A robot's camera mast folds by hand about a horizontal pivot and must stay at any angle where it is left. On each side, the mast plate's rounded end faces a frame plate across a 1 mm gap; both ends have a 24 mm radius. Both plates are 3 mm thick. An M6 pivot screw with a disc spring of 12.5 mm outside diameter presses them together with 610 N. An M5 guide screw passes 15 mm below the pivot, and a 5 mm lock pin 16 mm behind it. The guide screw has a disc spring too, which adds 300 N there. The guide screw moves with the mast; the pin is drawn before folding. Mast and head weigh about 0.7 kg, with their centre at most 0.2 m from the pivot. What fills the gap gets wet and dusty and mustn't seize. Yearly need: 60.

Bare aluminium plates would gall, so the gap gets a plastic disc. Acetal slides evenly, hardly swells in water, and is cut by laser from 1 mm sheet without a tool.

Folded flat, the mast pulls with 0.7 × 9.81 × 0.2 = 1.4 N·m. Through a 3 mm plate, the pivot screw's spring presses only about the middle 18 mm of the disc, with a mean friction radius of 6.5 mm. The guide screw's spring presses at 15 mm. With a friction coefficient of 0.2, each side holds 610 × 0.2 × 0.0065 + 300 × 0.2 × 0.015 = 1.7 N·m, so the pair holds over twice what is needed. The pressure round the screws is about 3 MPa, which is low for acetal.

The disc's edge stays 2 mm inside the plates' ends. Its 6.6 mm centre hole clears the pivot screw. Two 5.5 mm holes let the guide screw and lock pin through, and the guide screw makes the disc turn with the mast. It then always rubs on the frame plate's face.

The model, in build123d:

```python
"""Mast friction disc, laid flat about the pivot: x points to the robot's rear, y up."""

from build123d import *

UP = (0, 0, 1)
CLEAR = {3: 3.4, 4: 4.5, 5: 5.5, 6: 6.6}  # ISO 273, medium
MAST_END_R = 24
FRICTION_T = 1
MAST_GUIDE_R = 15
LOCK_PIN_AT = (16, 0)


def upright(face, z0, z1, mode=Mode.ADD):
    """Extrudes a plan (x, y) from z0 to z1."""
    extrude(Plane.XY.offset(z0) * face, z1 - z0, dir=UP, mode=mode)


def punch(points, d):
    with Locations(*points):
        Circle(d / 2, mode=Mode.SUBTRACT)


def mast_disc_blank():
    with BuildSketch(mode=Mode.PRIVATE) as blank:
        Circle(MAST_END_R - 2)
        punch([(0, 0)], CLEAR[6])
        punch([(0, -MAST_GUIDE_R), LOCK_PIN_AT], CLEAR[5])
    return blank.sketch


with BuildPart() as part:
    upright(mast_disc_blank(), 0, FRICTION_T)

result = part.part
```
